Two battery packs of 1.35 kg slide side by side into a drone from behind, and one latch between them, turned by hand, must hold both and free both at a quarter turn. It turns on a 5 mm shoulder screw, 10 mm long, with a 0.5 mm washer under its head; from that axis the packs' inner sides are 17 mm away, and their rear faces, 0.25 mm below the latch's seat, are bevelled by 1.5 mm over 7 mm and reach full height 27.5 mm out. A finger ledge on each pack's inner side, level with the pivot, stands out to 14.8 mm from the axis and must slide past the open latch. Round the pivot runs a track of 9.5 mm radius with four V notches, 1.2 mm deep and a quarter turn apart. When the aircraft is carried nose up, each pack hangs on the latch with 13 N; 500 latches a year, used outdoors.

A quarter turn has to change the reach from over the packs to clear of them, so the latch is a slim lozenge. It is 70 mm long and covers each pack by 18 mm, of which 7.5 mm lies on the flat rear face. It is about 22.5 mm wide, so when upright it clears the packs' sides by more than 5 mm and their finger ledges by 3.5 mm. As it turns, its edge climbs the bevels and presses home a pack that was left a millimetre out.

Two M4 ball plungers, 9.5 mm either side of the pivot, drop into the notches and keep the latch open or shut. Their holes go right through, so they can be set from outside.

It is moulded in glass-filled nylon with 2 mm walls, open toward the seat, with bosses round the three holes. The plungers' threads are tapped afterwards. At 9.4 mm high it leaves 0.1 mm of play under the washer.

The part in OpenSCAD (millimetres):

```openscad
// Pack latch.

$fn = 192;
eps = 0.01;

SIDES = [-1, 1]; // left, right
M4 = 4;
LATCH = [70, 22, 9.4];
DETENT_R = 9.5;
BLADE_PIN_D = 5;

DETENTS = [for (side = SIDES) [side * DETENT_R, 0]];
bore = M4;

// The tiers (height, inset) of the room in a shell that is open at its first tier.
function hollow(tiers, wall) =
    let (last = len(tiers) - 1)
    [for (i = [0:last])
        [tiers[i][0] - wall * (i == last ? 1 : 0.4),
         tiers[i][1] + wall * (i == last ? 0.4 : 1)]];

// A round corner of a drafted body, drawn in at each (height, inset).
module tiered_round(r, tiers) {
    rotate_extrude()
        polygon([
            [0, tiers[0][0]],
            for (t = tiers) [r - t[1], t[0]],
            [0, tiers[len(tiers) - 1][0]]
        ]);
}

// Upright rounds, d across at z0 and wider by the draft (degrees) toward z1.
module pegs(places, z0, z1, d, draft = 0) {
    for (p = places)
        translate([p[0], p[1], z0])
            cylinder(h = z1 - z0, d1 = d, d2 = d + 2 * (z1 - z0) * tan(draft));
}

module latch_form(wall = 0) {
    length = LATCH[0];
    width = LATCH[1];
    high = LATCH[2];
    tiers = hollow([[0, 0], [high - 1.5, 0.2], [high, 1.7]], wall);

    end_y = 6;
    end_r = 5;
    middle_y = width / 2 + 0.5;
    middle_r = 20;
    slope = atan((middle_y - end_y) / (length / 2));

    hull()
        for (flip = [0, 1])
            mirror([0, flip, 0]) {
                // ends
                for (side = SIDES)
                    translate([side * (length / 2 - end_r),
                               end_y + end_r * tan(slope) - end_r / cos(slope), 0])
                        tiered_round(end_r, tiers);

                // bowed long side
                intersection() {
                    translate([0, middle_y - middle_r / cos(slope), 0])
                        tiered_round(middle_r, tiers);
                    translate([-length / 2, 0, -high])
                        cube([length, width, 3 * high]);
                }
            }
}

module latch() {
    difference() {
        union() {
            difference() {
                latch_form();
                latch_form(2);
            }
            pegs([[0, 0]], 0, LATCH[2] - 1, 9.4, 1);
            pegs(DETENTS, 0, LATCH[2] - 1, 7.4, 1);
        }
        pegs([[0, 0]], -eps, LATCH[2] + eps, BLADE_PIN_D + 0.2);
        pegs(DETENTS, -eps, LATCH[2] + eps, bore);
    }
}

latch();
```
